- Function: the stationary seat on which a turntable's thrust ball turns, quietly and with little drag.
- It lies in a flat-bottomed brass pocket, 12 mm across and 6.5 mm deep. The pocket floor is the datum.
- The ball is hardened steel, 9 mm in diameter, and its lowest point must stand 2.5 mm above the floor.
- The spindle centres the ball from above, so the pad must be free to follow it slightly.
- Load 116 N, steady for years; speed up to 45 rpm.
- Fully covered in oil at room temperature.
- Quantity: 200 a year, replaceable when the bearing is opened.

Acetal is quiet against steel, slides easily and stands up to oil. Its limit is pressure. A 9 mm ball on a flat acetal face touches over a radius of about 0.5 mm, which means 150 MPa and a permanent dent.

A spherical dimple of 5 mm radius, close to the ball's 4.5 mm, widens the contact radius to about 1.1 mm. The mean pressure falls to about 33 MPa. Creep under this steady load is still the point to test.

The pad is turned, 3 mm thick, with the dimple 0.5 mm deep so that the ball stands at 2.5 mm. Its 11.8 mm diameter leaves 0.2 mm in the pocket, enough to let it settle under the ball. Both rims are chamfered by 0.4 mm, so it drops into the pocket easily.

The model, in OpenSCAD:

```openscad
// Thrust pad.

$fn = 96;

PAD_D = 12;
PAD_T = 3;
DIMPLE_D = 10;
DIMPLE_DEPTH = 0.5;
CHAMFER = 0.4;

module pad() {
    r = (PAD_D - 0.2) / 2;
    rotate_extrude()
        polygon([
            [0, 0],
            [r - CHAMFER, 0],
            [r, CHAMFER],
            [r, PAD_T - CHAMFER],
            [r - CHAMFER, PAD_T],
            [0, PAD_T]
        ]);
}

module dimple() {
    translate([0, 0, PAD_T - DIMPLE_DEPTH + DIMPLE_D / 2])
        sphere(d = DIMPLE_D);
}

difference() {
    pad();
    dimple();
}
```
